Behind a blood analyzer's left door stand two reagent bottles, centred at (−96, 130) and (−104, 62) and reaching z 227 with their tubes; this part walls them off from the electronics beside, above and behind (x right of the centre plane, y behind the front datum, z above the bench, in mm). It meets the base at z 11.5, the front frame at y 3.5 and stays inside the left skin at x −159, with M4 screws through the base at (−46.5, 30), (−46.5, 175), (−134, 209.5) and (−78, 209.5), and through the frame at x −46.5, z 60 and 190, and x −142 and −78, z 304.5. It holds the door's upper pivot screw, M4 at (−151, 180.5) under z 293, a computer behind on M2.5 posts at x −133 and −75, z 205.5 and 254.5, two liquid sensors at y 45 and 75, z 215, each on two M3 screws 18 apart in y, and lets hoses through; 2,000 a year.

Three walls, a pivot and several screwed neighbours suit one folded sheet: 1.5 mm galvanised steel, punched and bent. Roof and rear both fold from the side wall, so there is no seam along it.

Held only at the side wall and the front, the roof would give at its rear left corner, where the door's pivot sits. The rear wall therefore ends in a lip under the roof, and two M4 screws close the corner. The lip is drawn 0.1 mm low, so that it doesn't push the roof up.

The 19 mm screw lips all turn away from the bottles. Threads are collars drawn from the sheet, for M4 2.8 mm long in all, which gives four turns without loose nuts. The roof's underside at z 293 leaves 66 mm over the pickup tubes for hose slack. Hoses and sensor leads leave through a 20 mm grommet hole in the side wall.

The part in FreeCAD (millimetres):

```python
"""Bay liner. Roof and rear fold from the side wall and are screwed together at their corner; base, front frame and door close the box."""

import math
import FreeCAD as App
import Part
from FreeCAD import Vector

RIGHT, LEFT, BACK = Vector(1, 0, 0), Vector(-1, 0, 0), Vector(0, 1, 0)
FRONT, UP, DOWN = Vector(0, -1, 0), Vector(0, 0, 1), Vector(0, 0, -1)
CLEAR = {2: 2.4, 2.5: 2.9, 3: 3.4, 4: 4.8}


def seats(way, *points):
    """Places for screws, nuts and fittings: each a point and the way that the head faces."""
    return [(Vector(p), way) for p in points]


def sunk(places, depth):
    return [(p - way * depth, way) for p, way in places]


HALF = 160
FLOOR = 10
T = 1.5
SKIN = 1
COLLAR = 1.3
SIDE = HALF - SKIN
DECK = FLOOR + T
FRAME_Y = 2
LIP = 19
DOOR_Y = 190
PIVOT = (-151, 180.5)
BAY_WALL = -58
BAY_REAR = 198
ROOF = 293
STANDOFF = 10
COMPUTER = Vector(-114, BAY_REAR + T + STANDOFF, 230)
LIQUID_SENSORS = seats(LEFT, *[(BAY_WALL, y, 215) for y in (75, 45)])  # two lyses
BAY_GROMMET = seats(LEFT, (BAY_WALL, 60, 180))
LINER_FOOT = seats(DOWN, *[(BAY_WALL + 11.5, y, FLOOR) for y in (30, 175)], *[(x, BAY_REAR + 11.5, FLOOR) for x in (-134, -78)])
FRONT_ROOF = seats(FRONT, *[(x, FRAME_Y, ROOF + 11.5) for x in (-142, -78)])
ROOF_SCREWS = seats(UP, *[(x, BAY_REAR + 11.5, ROOF + T) for x in (-147, -100)])
FRONT_LINER = seats(FRONT, *[(BAY_WALL + 11.5, FRAME_Y, z) for z in (60, 190)])
BUSHES = seats(UP, (*PIVOT, DECK)) + seats(DOWN, (*PIVOT, ROOF))
COMPUTER_POSTS = seats(BACK, *[COMPUTER + Vector(10 + x, -STANDOFF, z) for x in (-29, 29) for z in (-24.5, 24.5)])


def sensor_screws(place):
    p, way = place
    return [(p + FRONT * x + way * 3, way) for x in (-9, 9)]


def block(x0, x1, y0, y1, z0, z1):
    return Part.makeBox(x1 - x0, y1 - y0, z1 - z0, Vector(x0, y0, z0))


def rods(d, z0, z1, places):
    return [Part.makeCylinder(d / 2, z1 - z0, p + way * z0, way) for p, way in places]


def holes(shape, places, d, depth=4):
    return shape.cut(rods(d, -depth, 2, places))


def collars(shape, places, m, under, t=T):
    """Tapped collars, drawn out of the sheet whose far face lies so far under the screws' heads."""
    high = COLLAR if m >= 3 else 1.1
    shape = shape.fuse(rods(m + t, -under - high, -under, places))
    return shape.cut(rods(m, -under - high, -under + t, places))


def flange(a, b, out, up, leg, t=T, r=T):
    """A bend and its leg. a to b is the outside corner; the leg turns from the way out to the way up."""
    a, b = Vector(a), Vector(b)
    c, s = r + t, math.sqrt(0.5)

    def at(u, v):
        return a + out * u + up * v

    section = Part.Wire([
        Part.Arc(at(-c, 0), at(-c + c * s, c - c * s), at(0, c)).toShape(),
        Part.makeLine(at(0, c), at(0, leg)),
        Part.makeLine(at(0, leg), at(-t, leg)),
        Part.makeLine(at(-t, leg), at(-t, c)),
        Part.Arc(at(-t, c), at(-c + r * s, c - r * s), at(-c, t)).toShape(),
        Part.makeLine(at(-c, t), at(-c, 0)),
    ])
    return Part.Face(section).extrude(b - a)


y0, x, play = FRAME_Y + T, BAY_WALL + T, 0.1
wall = block(BAY_WALL, x, y0 + 2 * T, BAY_REAR - T, DECK + 2 * T, ROOF - T)
liner = wall.multiFuse([
    flange((x, y0 + 2 * T, ROOF + T), (x, BAY_REAR - T, ROOF + T), UP, LEFT, x + SIDE - 2),
    flange((x, BAY_REAR + T, DECK + 2 * T), (x, BAY_REAR + T, ROOF - 2 * T - play), BACK, LEFT, x + SIDE - 2),
    flange((BAY_WALL, y0, 32), (BAY_WALL, y0, 205), FRONT, RIGHT, LIP),
    flange((BAY_WALL, 10, DECK), (BAY_WALL, DOOR_Y, DECK), DOWN, RIGHT, LIP),
    flange((-150, y0, ROOF), (-70, y0, ROOF), FRONT, UP, LIP),
    flange((-142, BAY_REAR, DECK), (-70, BAY_REAR, DECK), DOWN, BACK, LIP),
    flange((2 - SIDE, BAY_REAR, ROOF - play), (-90, BAY_REAR, ROOF - play), UP, BACK, LIP),
    block(2 - SIDE, -90, BAY_REAR - T, BAY_REAR + LIP, ROOF, ROOF + T),
]).removeSplitter()
liner = holes(liner, BAY_GROMMET, 20)
liner = collars(liner, LINER_FOOT + FRONT_LINER + FRONT_ROOF + sunk(ROOF_SCREWS, play), 4, 2 * T)
liner = collars(liner, [p for s in LIQUID_SENSORS for p in sensor_screws(s)], 3, 3 + T)
liner = holes(liner, BUSHES[1:], CLEAR[4])
liner = holes(liner, ROOF_SCREWS, CLEAR[4], T)
liner = collars(liner, COMPUTER_POSTS, 2.5, T)

result = liner.removeSplitter()
Part.show(result)
```
